The front of our grinder's column is closed by covers that lap like shingles. This is the lowest. It must lead the coolant that runs down them onto the bellows in front.

Distances are rearward from the column's front plane, heights from the floor.

- The slide under the column offers a face 16 back, from 774 to 800 high. Below 774 its front is 5 back.
- The bellows' top is at 770, its flange's at 772.
- The head's saddle moves behind, 22 back. The head's neck comes down to 1000.
- In front runs a sliding cover, 430 wide, its rear face 12.75 back. Its lower edge rises to 979. When the head sinks, this cover comes to rest on your part with 19 N.
- The corner trims leave 540 of width.

Coolant with grinding grit runs over it all day. 60 are needed a year.

Gritty water runs over this sheet, and another cover slides in front of it and stands on it. Paint would be rubbed off, so I use 1.5 mm stainless 304, laser-cut with one bend.

The upright part is 528 wide, 6 clear of the trims at each side. It stands against the slide's face and reaches up to 997. That is 3 below the neck's lowest place, and with the sliding cover at its highest the two still lap by 18.

At the foot the sheet turns forward into a lip 30 long that falls by 10°. The lip carries the water 18.5 past the slide's front and ends about 2 above the bellows. The sliding cover lands close to the bend, so its 19 N hardly bends the lip.

Four M5 screws hold the sheet, at 228 and 252 from the middle. There their heads lie outside the sliding cover, whose edge is at 215. Further in they would stand in its way.

The part in OpenSCAD (millimetres):

```openscad
// Lower cover.

$fn = 96;

COVER_Y = 16;
FIXED_COVER_X = 264;
BRIGHT_SHEET = 1.5;
LOWER_COVER_TOP = 997;
DRIP_Z = 777;
DRIP_LENGTH = 30;
DRIP_FALL = 10;
LOWER_COVER_SCREWS = [[228, 786], [252, 792]];  // x, z on either side
CLEARANCE = 5.5;  // M5
eps = 0.01;

run_out = DRIP_LENGTH * cos(DRIP_FALL);
fall = DRIP_LENGTH * sin(DRIP_FALL);

function arc(centre, r, from, to, steps = 24) =
    [for (i = [0:steps]) let (a = from + (to - from) * i / steps) centre + r * [cos(a), sin(a)]];

// The section of the sheet (y, z); the bend has an inside radius of one thickness.
module folded(thickness) {
    turn = 90 - DRIP_FALL;
    outside = 2 * thickness;
    centre = [COVER_Y - outside, DRIP_Z + outside * tan(turn / 2)];
    drip = [COVER_Y - run_out, DRIP_Z - fall];

    polygon(concat(
        [drip],
        arc(centre, outside, -turn, 0),
        [[COVER_Y, LOWER_COVER_TOP], [COVER_Y - thickness, LOWER_COVER_TOP]],
        arc(centre, thickness, 0, -turn),
        [drip + thickness * [-sin(DRIP_FALL), cos(DRIP_FALL)]]
    ));
}

module clear_holes() {
    for (s = [-1, 1], p = LOWER_COVER_SCREWS)
        translate([s * p[0], COVER_Y - BRIGHT_SHEET - eps, p[1]])
            rotate([-90, 0, 0])
                cylinder(d = CLEARANCE, h = BRIGHT_SHEET + 2 * eps);
}

difference() {
    rotate([90, 0, 90])
        linear_extrude(height = 2 * FIXED_COVER_X, center = true)
            folded(BRIGHT_SHEET);
    clear_holes();
}
```
